- Protects a servo's lead where it leaves the case, against bending and tugging, and closes the opening to dust.
- Origin on the lead's axis at the outside of the end wall.
- Lead: three wires side by side, 3.9 x 1.3 mm, threaded through before soldering.
- Wall: 1 mm thick, with a notch 5.7 mm wide and 3.4 mm high centred on the axis. It is open below until a cover closes it.
- Inside, a circuit board's edge lies 2.4 mm from the origin.
- Outside, the lead runs in a channel 10 mm wide and 8 mm deep.
- 30,000 a year, for outdoor toys in dry weather.

The lead should bend gradually and not over the edge of the wall, so the piece is soft TPE and tapers. Outside it shrinks from 6.2 x 3.4 to 4.9 x 2.4 mm and ends 6.4 mm from the wall, inside the channel.

A 7.4 x 4.6 mm collar outside and a flange of the same outline inside trap the wall and carry a pull or push on the lead. The neck between them is 3.8 mm high in a 3.4 mm notch. The closing cover squeezes it, which fills the gap against dust. The flange ends 2.0 mm from the outside of the wall, 0.4 mm short of the board.

The flat bore narrows to 3.6 x 1.0 mm at the tip, 0.3 mm under the lead's size each way, so it grips there. It widens inward, which lets the core draw out and the lead thread in.

The part in build123d (millimetres):

```python
"""Strain relief. z = 0 on the lead's axis, x = 0 on the outside of the end wall."""

import math
from build123d import *

DRAFT = 0.5  # degrees
WALL = 1.0
LEAN = math.tan(math.radians(DRAFT))
WIRE_D = 1.3
RELIEF_L, RELIEF_ROOT, RELIEF_TIP = 6.4, (6.2, 3.4), (4.9, 2.4)  # outside the case: length, width and height at each end
COLLAR, COLLAR_T, FLANGE_T = (7.4, 4.6), 2.1, 0.9
NECK, NECK_L = (5.6, 3.8), WALL + 0.1  # free size: the bottom cover squeezes it in its notch
LEAD_GRIP = 0.3  # the bore is so much under the lead's size


def lead_way(length=12):
    """The flat bore through the strain relief, tightest on the lead at the tip."""
    with BuildPart() as way:
        with BuildSketch(Plane.YZ.offset(length - RELIEF_L).rotated((0, 0, 180))):
            SlotOverall(3 * WIRE_D - LEAD_GRIP + 2 * LEAN * length, WIRE_D - LEAD_GRIP + 2 * LEAN * length)
        extrude(amount=length, taper=DRAFT)
    return way.part


across = lambda x: Plane.YZ.offset(x)
with BuildPart() as relief:
    for x, size in ((-COLLAR_T, RELIEF_ROOT), (-RELIEF_L, RELIEF_TIP)):
        with BuildSketch(across(x)):
            RectangleRounded(*size, 0.6)
    loft()
    with BuildSketch(across(0)):
        RectangleRounded(*COLLAR, 1)
    extrude(amount=-COLLAR_T)
    fillet(relief.faces().filter_by(Plane.YZ).sort_by(Axis.X)[1].outer_wire().edges(), 0.4)
    with BuildSketch(across(0)):  # neck in the case's notch
        RectangleRounded(*NECK, 0.4)
    extrude(amount=NECK_L)
    with BuildSketch(across(NECK_L)):  # inner flange
        RectangleRounded(*COLLAR, 1)
    extrude(amount=FLANGE_T)
    add(lead_way(), mode=Mode.SUBTRACT)

result = relief.part
```
